A two-phase stepper motor has two of these coil formers, so 4 million are needed a year. Each sits between steel sheets in a round can. Datum: top face of the lower sheet, can axis, terminals toward +x.
- Winding: two wires of 0.09 mm, 400 turns each, 60 ohm each; the ends are soldered to the terminals.
- Upper sheets start 4.4 up, 1.6 thick together, and end at x = 8.3. The next coil starts 6.1 up.
- Can's inner radius 11.2, with a 0.8 corner radius at the lower sheet. Toward +x it has a window for the terminals, 12.8 wide and open from 1.8 up to the rim.
- Steel poles inside reach radius 5.87 at their corners, and 6.27 at their bends beside each sheet.
- Holes at radius 8.8: 1.9 mm at ±60° in the upper sheets, 1.6 mm at ±135° in the lower one, 0.8 deep.
- Three 0.8 mm terminal pins along x, 4.75 up, at y = 0 and ±2.6. Inner ends at x = 9.2, shoulders at 12.5; the wire needs 1.2 of bare pin.
- Closing the motor squeezes each coil space by up to 0.04.
- Damp air, to 60 °C.

Soldering heat beside the pins and damp air in a clamped stack both point to glass-filled PBT, moulded, with slides for the winding groove.

The core's radius is 6.8 mm and the winding ends at 10.7, so a mean turn is 55 mm and 400 turns give 60 ohm. The wires fill half of the 2.6 mm wide groove, which leaves room for random winding.

Two pegs above and two studs below are 0.07 mm larger than their holes and hold the sheets in line. The body is 4.3 mm high and stands on three pips, 0.14 mm high when free; they crush by 0.04 as the motor closes. A bevel of 0.5 × 0.3 on the lower rim clears the can's corner, which would otherwise lift the bobbin off its pips. The bore opens to 6.3 mm radius at both ends, past the bends of the poles. The terminal block starts at x = 8.4, just beyond the upper sheets, and ends at 11.3, which leaves the 1.2 mm for the wire.

The part in build123d (millimetres):

```python
"""Bobbin. Glass-filled PBT, which neither swells nor creeps in the stack, and stands the soldering of the wraps. z = 0 is the body's underside, 0.1 above the lower sheet."""

from math import cos, radians, sin
from build123d import *

LEAD_IN = 0.3
SINK = 0.15  # a side, by which the mouths of the terminals' holes are wider than the pins
BOBBIN_H = 4.3
BOBBIN_BORE_R = 5.95
BOBBIN_CORE_R = 6.8
BOBBIN_R = 10.9
BOBBIN_WALL = 0.8
BOBBIN_MOUTH = 0.35  # clears the bends of the poles
BOBBIN_TAPER = 0.05
BOBBIN_BEVEL = (0.5, 0.3)  # across and up; the lower flange clears the corner of the can's floor
PIP_CIRCLE_R = 9.6
PIP_ANGLES = (45, 180, -45)
PIP_D = 1
PIP_H = 0.1  # as it sits
PIP_SQUEEZE = 0.04
PEG_CIRCLE_R = 8.8
PEG_GRIP = 0.07  # press fit of pegs and studs in the plates
PEG_HOLE = 1.9
PEG_H = 1.55
PEG_ANGLES = (60, -60)
STUD_HOLE = 1.6
STUD_H = 0.85
STUD_ANGLES = (135, -135)
BLOCK_X = (8.4, 11.3)
BLOCK_W = 8.4
BLOCK_H = 2.3
TERMINAL_D = 0.8
TERMINAL_DEPTH = 2.1  # knurled over this length
TERMINAL_GRIP = 0.01  # at the core, which the filled plastic bears; the knurl's crests bite deeper
TERMINAL_PITCH = 2.6
TERMINAL_Z = BOBBIN_H - BOBBIN_WALL + BLOCK_H / 2
TERMINAL_YS = (-TERMINAL_PITCH, 0, TERMINAL_PITCH)
BASE = (Align.CENTER, Align.CENTER, Align.MIN)
ALONG_X = (Align.MIN, Align.CENTER, Align.CENTER)
NEAR = 0.01  # for picking edges and corners


def polar(r, angle, centre=(0, 0)):
    return (centre[0] + r * cos(radians(angle)), centre[1] + r * sin(radians(angle)))


PEG_XYS = [polar(PEG_CIRCLE_R, a) for a in PEG_ANGLES]
STUD_XYS = [polar(PEG_CIRCLE_R, a) for a in STUD_ANGLES]

mouth_r = BOBBIN_BORE_R + BOBBIN_MOUTH
flange = [(mouth_r, 0), (BOBBIN_R, 0), (BOBBIN_R, BOBBIN_WALL), (BOBBIN_CORE_R, BOBBIN_WALL + BOBBIN_TAPER)]
bore = [(BOBBIN_BORE_R, BOBBIN_H - BOBBIN_MOUTH), (BOBBIN_BORE_R + BOBBIN_TAPER, BOBBIN_MOUTH)]
bevelled = [flange[0], (BOBBIN_R - BOBBIN_BEVEL[0], 0), (BOBBIN_R, BOBBIN_BEVEL[1]), *flange[2:]]
with BuildPart() as bobbin:
    with BuildSketch(Plane.XZ):
        Polygon(bevelled + [(r, BOBBIN_H - z) for r, z in flange[::-1]] + bore)
    revolve(axis=Axis.Z)
    # Terminal block for start, centre tap and finish
    with Locations((BLOCK_X[0], 0, TERMINAL_Z)):
        Box(BLOCK_X[1] - BLOCK_X[0], BLOCK_W, BLOCK_H, align=ALONG_X)
    with Locations(Plane.YZ.offset(BLOCK_X[1])):
        with Locations([(y, TERMINAL_Z) for y in TERMINAL_YS]):
            CounterSinkHole((TERMINAL_D - TERMINAL_GRIP) / 2, TERMINAL_D / 2 + SINK, TERMINAL_DEPTH, counter_sink_angle=60)
    # Pegs are pressed into the two plates above, studs into the sheet below
    with Locations([(*xy, BOBBIN_H) for xy in PEG_XYS]):
        Cylinder((PEG_HOLE + PEG_GRIP) / 2, PEG_H, align=BASE)
    with Locations([(*xy, -STUD_H) for xy in STUD_XYS]):
        Cylinder((STUD_HOLE + PEG_GRIP) / 2, STUD_H, align=BASE)
    chamfer([e for e in bobbin.edges().filter_by(GeomType.CIRCLE) if abs(e.center().Z - BOBBIN_H - PEG_H) < NEAR or e.center().Z < NEAR - STUD_H], LEAD_IN)
    # Three pips spring the flange and crush, and so take up the stack's tolerance as the motor closes
    with Locations([(*polar(PIP_CIRCLE_R, a), -PIP_H - PIP_SQUEEZE) for a in PIP_ANGLES]):
        Cone(PIP_D / 4, PIP_D / 2, PIP_H + PIP_SQUEEZE, align=BASE)

result = bobbin.part
```
